The clear lid of an incubator hangs on two friction hinges, screwed to a top sheet only 1.2 mm thick. Each hinge needs a reinforcement under that sheet. Positions in mm: x from the hinge's middle, y back from its axis.

- Hinge leaf: 51 wide, with two M5 screws from above at (±14, 26). The sheet has 5.5 mm holes there.
- The hinges go on last, when no spanner reaches the underside.
- Room under the sheet: y 9 to 48.5, x to 57.5 on the outer side, 18 deep.
- A 120 N gas strut pushes the lid up, 223 mm from the cabinet's middle; the hinges sit at ±193. The nearer one takes 120 × (223 + 193) / 386 = 129 N.
- Hinge friction adds 2.5 N m.
- Two per machine make 800 a year.

The strut lifts the hinge at its axis, 26 mm in front of the screws. With friction that makes 129 × 0.026 + 2.5 = 5.9 N m. Over the hinge's width, less the screw holes, the 1.2 mm sheet alone would see about 610 MPa and yield. A 3 mm steel plate sees about 100 MPa on its own.

The plate is laser-cut flat and measures 110 × 36 mm. That leaves 29.5 mm on either side of the hinge for spot welds near the corners, which spread the load over the sheet. It clears the limits of its room by 1.6 mm in front, 2 mm behind and 2.5 mm at the outer end.

Two 6.4 mm holes take pressed-in M5 nuts from below. The screws pull these nuts tighter into the plate, and nobody has to hold them. The plate is the same left and right, so it suits either hinge. It is powder-coated with the shell.

The part in build123d (millimetres):

```python
"""Hinge plate. Spot-welded under the top panel, near its four corners; it holds a hinge's nuts and spreads the strut's push"""

from math import radians, tan
from build123d import *

CLINCH_HOLE = {3: 4.2, 5: 6.4}


def grid(xs, ys):
    return [(x, y) for y in ys for x in xs]


def both(v):
    return -v, v


TOP_Z = 695
KNEE_Z = 435
TOP_Y = TOP_Z - KNEE_Z  # the upper front slopes at 45 degrees
BROW_Y = TOP_Y + 2
HINGE_RISE = 11
HINGE_SET = HINGE_RISE * tan(radians(22.5))
HINGE_AT = Vector(0, TOP_Y - HINGE_SET, TOP_Z + HINGE_RISE)
LEAF_HOLES = grid(both(14), [26])
HINGE_PLATE, HINGE_PLATE_Y = (110, 36, 3), BROW_Y + 22


def holes(places, d, depth=5):
    with Locations(*places):
        Hole(d / 2, depth)


with BuildPart() as plate:
    with BuildSketch(), Locations((0, HINGE_PLATE_Y - HINGE_AT.Y)):
        RectangleRounded(*HINGE_PLATE[:2], 3)
    extrude(amount=-HINGE_PLATE[2])
    holes(LEAF_HOLES, CLINCH_HOLE[5])

result = plate.part
```
